Turning member of a small air valve; five of them let the wearer of an exercise glove choose which fingers move. 100,000 a year.

Datum: it turns about Z; the air passes along Y at Z 0, through 1.5 mm.

- Rubber liner: bore 4.0 and outside 6.48 when free, from Z −3.5 to 2.3, with side ports 1.8 mm wide. It must be squeezed by about a fifth, and the rubber needs free room above.
- Barrel: 6.4 mm bore round and above the liner, top at Z 6.2. Under the liner the bore is 4.6 mm down to Z −3.9, and narrows from there to the foot's 4.2 mm hole, from Z −4.5 to −5.6.
- A DIN 6799 clip, size 3.2 and 0.6 thick, lies under the foot.
- Four of the five valves stand 15 mm apart. Behind these four, from Y −7 on, a label frame reaches up to Z 6.1.
- +150 to −60 kPa, shut tight at 60° from open.
- Friction about 0.02 N m, worked by one finger.
- The setting can be seen and felt.

Plug and handle are one acetal moulding, so nothing can slip between them, and acetal slides well in greased rubber.

The plug is 4.4 mm across. In the 6.4 mm barrel it leaves 1.0 mm for the liner's 1.24 mm wall, a squeeze of a fifth. It widens into a 6.2 mm neck only from Z 4.1, which leaves 1.8 mm above the liner for the rubber. A 4 mm stem runs in the foot, with a 3.2 mm groove for the clip.

The two wings lie along the port, so a wing in line with the tube means open. They span 25 mm, and 0.02 N m then takes under 2 N near a tip. Their underside, at Z 6.35, passes 0.25 mm above the label frame, and 0.1 mm when the hub is pressed down on the barrel. At 15 mm spacing a wing meets the next 9.2 mm hub at 70°. Plug port and liner port part at about 44°, so the valve is shut well before that, as long as neighbours are turned the same way. Turned toward each other, two wings meet at 34°, and a wing turned toward one that stands at 60° stops at about 23°, with its valve still open. The label behind the levers must therefore show one and the same way to shut all four.

A hollow from the top thins the neck's wall to about 1.5 mm and ends 1.25 mm above the passage. Below it the plug is solid, so sink marks on the sealing face are to be checked.

CAD program (build123d, mm):

```python
"""Valve lever."""

from functools import cache
from build123d import *

PASSAGE_D = 1.5
BARREL_TOP = 6.2
BARREL_FOOT = -5.6
BARREL_FLOOR = 1.1
PLUG_D, STEM_D, PLUG_PLAY, PLUG_NECK_Z = 4.4, 4, 0.2, 4.6
LINER_D = 6.4
LEVER_L, LEVER_ROOT_R, LEVER_TIP_R, LEVER_H, HUB_D = 25, 1.8, 1.2, 3.2, 9.2
CLIP_GROOVE_D, CLIP_T = 3.2, 0.6


@cache
def turned(*outline):
    """A solid of revolution about Z through (radius, z)."""
    with BuildPart() as part:
        with BuildSketch(Plane.XZ):
            with BuildLine():
                Polyline(*outline, close=True)
            make_face()
        revolve(axis=Axis.Z)
    return part.part


@cache
def make_valve_lever():
    """The plug and its two-winged lever; the port lies along the wings."""
    r, neck, stem, under, clip = PLUG_D / 2, (LINER_D - PLUG_PLAY) / 2, STEM_D / 2, BARREL_TOP + 0.15, BARREL_FOOT - 0.1
    floor, top = BARREL_FOOT + BARREL_FLOOR, under + LEVER_H
    with BuildPart() as part:
        add(turned((0, clip - 1.8), (stem - 0.3, clip - 1.8), (stem, clip - 1.3), (stem, clip - CLIP_T - 0.05),
                   (CLIP_GROOVE_D / 2, clip - CLIP_T - 0.05), (CLIP_GROOVE_D / 2, clip), (stem, clip),
                   (stem, floor + 0.1), (r, floor + 0.9), (r, PLUG_NECK_Z - 0.5), (neck, PLUG_NECK_Z + 0.2),
                   (neck, under), (HUB_D / 2, under), (HUB_D / 2, top), (0, top)))
        with BuildSketch(Plane.XY.offset(under)):
            with GridLocations(0, LEVER_L - 2 * LEVER_TIP_R, 1, 2):
                Circle(LEVER_TIP_R)
            Circle(LEVER_ROOT_R)
            make_hull()
        extrude(amount=LEVER_H)
        add(turned((0, top), (2.6, top), (2.3, under + 1), (1.6, under + 0.6), (1.5, PLUG_NECK_Z + 0.8), (0.9, PLUG_NECK_Z),
                   (0.8, PASSAGE_D + 0.5), (0, PASSAGE_D + 0.5)), mode=Mode.SUBTRACT)
        Cylinder(PASSAGE_D / 2, HUB_D, rotation=(90, 0, 0), mode=Mode.SUBTRACT)
    return part.part


result = make_valve_lever()
```
